Each pole of the breaker is cast in epoxy and stands on a 3 mm steel deck, held from below by four M10 x 25 bolts on a 92 x 110 mm pattern. Design the threaded anchor that is cast into the pole's foot for each bolt.

Measure up from the foot's underside, on the bolt's axis. The deck's hole is 11 mm, and the washers are 4.2 mm thick together, so the bolt enters by 17.8 mm. The foot is 42 mm high. Its outer wall is 16 mm from the axis, and the nearest cavity 12 mm.

The worst pull comes from an 80 kA fault, which pushes the pole sideways with an estimated 1.7 kN, 294 mm above the deck: 1.7 × 294 / (2 × 92) = 2.7 kN. The contact force adds 3.3 / 4 = 0.8 kN. Condensation can reach the joint. Three poles a breaker and 1,500 breakers make 18,000 a year.

The anchor must resist 3.5 kN of pull and the bolt's tightening torque, in resin that is thin on one side.

It is turned from C360 brass bar, which cuts fast at 18,000 a year and does not rust when the joint gets damp. At 18 mm across it leaves 3 mm of resin towards the cavity. A knurl on the outside (not modelled) takes the torque.

Against pull it has a waist, 15 mm across and 6 mm long. The resin in that groove would have to shear off over π × 18 × 6 = 339 mm², so 3.5 kN gives about 10 MPa.

The lower end is flush with the foot and rests on the deck round the bolt's hole. The bolt's preload thus runs from brass to steel and does not pull on the resin.

The M10 hole is 23 mm deep, 5 mm more than the bolt enters. The insert is 28 mm long, so 5 mm of solid brass closes the hole against liquid resin. The buried end has a 2 mm chamfer.

The part in build123d (millimetres):

```python
"""Pole insert."""

import math
from build123d import *

O = (0, 0)
ON = (Align.CENTER, Align.CENTER, Align.MIN)
LEAD_IN = 0.5
INSERT_D = 18
INSERT_L = 28
INSERT_WAIST = (10, 16)
INSERT_TAP = 23


def outline(points):
    """A closed outline through (u, v) or (u, v, corner radius); ("arc", (u, v)) bows the side that it stands in."""
    corners = []
    for k, point in enumerate(points):
        if point[0] == "arc":
            corners[-1][3] = Vector(*point[1])
            continue
        here = Vector(*point[:2])
        if len(point) < 3 or not point[2]:
            corners.append([here, None, here, None])
            continue
        a, b = [(Vector(*p[:2]) - here).normalized() for p in (points[k - 1], points[(k + 1) % len(points)])]
        half = math.acos(a.dot(b)) / 2
        leg = point[2] / math.tan(half)
        corners.append([here + a * leg, here + (a + b).normalized() * point[2] * (1 / math.sin(half) - 1), here + b * leg, None])
    with BuildSketch(mode=Mode.PRIVATE) as sketch:
        with BuildLine():
            for (start, middle, end, bow), following in zip(corners, corners[1:] + corners[:1]):
                if middle is not None:
                    ThreePointArc(start, middle, end)
                if bow is not None:
                    ThreePointArc(end, bow, following[0])
                elif (following[0] - end).length > 1e-6:
                    Line(end, following[0])
        make_face()
    return sketch.sketch


def half_section(points):
    """The half section (r, z) of a piece that is round about z."""
    return Plane.XZ * outline(points)


def nose(r, z, way, size=LEAD_IN):
    """The two corners (r, z) of the chamfer at a shaft's end, from its face inward; way: along z into the shaft."""
    return [(r - size, z), (r, z + way * size)]


def insert_section():
    r, (low, high) = INSERT_D / 2, INSERT_WAIST
    return half_section([O, (r, 0), (r, low), (r - 1.5, low), (r - 1.5, high), (r, high), *nose(r, INSERT_L, -1, 2)[::-1], (0, INSERT_L)])


with BuildPart() as insert:
    revolve(insert_section(), Axis.Z)
    Cylinder(5, INSERT_TAP, align=ON, mode=Mode.SUBTRACT)

result = insert.part
```
